- Plugs an access port under a robot arm's joint, so that belt dust cannot fall on food below.
- The port: a 30 mm round hole in a 3 mm aluminium floor, facing down.
- Nothing from inside the arm comes through the port.
- Cartons pass 41 mm below that floor at the arm's lowest working position.
- The arm accelerates at up to 27 m/s²; the cap must not drop.
- Service staff take it out by hand tools a few times in its life.
- 400 a year.

A press fit needs no screws that could fall into a pack. The spigot is 30.06 mm across and 3 mm long, as deep as the floor is thick, with a chamfer to start it. A 42 mm shoulder seats against the floor and covers the edge of the port.

The cap is turned from 6061-T6 bar, the floor's own kind of metal, so the fit hardly changes with temperature.

Below the shoulder, a body 20 mm long gives a strap wrench a hold. With its 32 mm end the cap hangs 28 mm down, which leaves 13 mm over the cartons. A 24 mm blind bore lightens it to about 67 g. Gravity and acceleration together then pull with 0.067 × 37 = 2.5 N.

Only the press fit holds it, so its grip after repeated removal has to be tested.

CAD program (CadQuery, mm):

```python
"""Axis cap."""

import cadquery as cq

BELLY_PORT = 30

cap = (
    cq.Workplane("XY", origin=(0, 0, -28))
    .circle(32 / 2)
    .extrude(8)
    .faces(">Z")
    .workplane()
    .circle(42 / 2)
    .extrude(20)
    .faces(">Z")
    .workplane()
    .circle((BELLY_PORT + 0.06) / 2)
    .extrude(3)
    .faces(">Z")
    .workplane()
    .hole(24, 25)
)

# break the end rims and both rims of the flange
cap = cap.faces("<Z or >Z").edges().chamfer(0.8)
cap = cap.edges(cq.selectors.RadiusNthSelector(-1)).chamfer(0.8)

result = cap
```
